The cables of a fixed servo motor end at two panel sockets beside its pulley housing, where the customer plugs in. This part holds the sockets.

- Datum: the pulley's axis on the housing's flat side; x rearward, y up.
- Housing: rear edge at x = 43.3. M5 threads at (32, -32) and (32, 32).
- A turning clamp of 35 mm diameter surrounds the datum and must stay clear.
- Sockets: M16 x 1.5 bodies with 19 mm hexagons, mounted through a wall of up to 4 mm. Both must sit behind the housing, with room for a spanner and a hand on each plug.
- One M4 stud for the earth lead.
- The machine frame's surface is at y = -43.3. Stay within x = 115.
- Plugging forces of about 50 N. Quantity: 100 a year.

Everything lies in one plane, so a flat plate does the job without a bend. It is laser-cut from 3 mm S355 and zinc-plated.

Two M5 holes 64 mm apart hold it at the housing's rear edge. The plate begins at x = 24, 6.5 mm outside the turning clamp. From the upper screw it slopes down into an arm 30 mm high that reaches back to x = 102.

The arm carries the sockets in 16.2 mm holes at x = 62 and 88. The first socket's hexagon clears the housing's edge by 9 mm. The 26 mm pitch leaves 7 mm between the 19 mm hexagons for a thin spanner. The lower edge stays 2.3 mm above the frame, so the plate never carries the housing's weight.

The M4 earth thread is tapped in the sheet at (48.5, -8), where the slope is still wide and the stud stands clear of both plugs.

The model, in OpenSCAD:

```openscad
// Socket plate. The origin is on the pulley's axis, 3 mm outside the brief's datum: the face z = 3 lies on the housing.

$fn = 96;
eps = 0.01;

FLANGE_HOLES = 64;
SHEET = 3;
SHEET_CORNER = 3;
PANEL_HOLE = 16.2;
PLATE = [[24, -41], [102, -41], [102, -11], [57, -11], [41, 39], [24, 39]];
PLATE_SOCKETS = [[62, -26], [88, -26]];
PLATE_STUD = [48.5, -8];
CLEARANCE = 5.5;  // M5
STUD_HOLE = 4;

// A polygon with its inner and outer corners rounded.
module outline(corners, radius) {
    offset(r = radius) offset(delta = -radius)
        offset(r = -radius) offset(delta = radius)
            polygon(corners);
}

module hole(position, diameter) {
    translate([position[0], position[1], -eps])
        cylinder(d = diameter, h = SHEET + 2 * eps);
}

difference() {
    linear_extrude(height = SHEET)
        outline(PLATE, SHEET_CORNER);

    for (p = PLATE_SOCKETS)
        hole(p, PANEL_HOLE);

    for (side = [-1, 1])
        hole([FLANGE_HOLES / 2, side * FLANGE_HOLES / 2], CLEARANCE);

    hole(PLATE_STUD, STUD_HOLE);
}
```
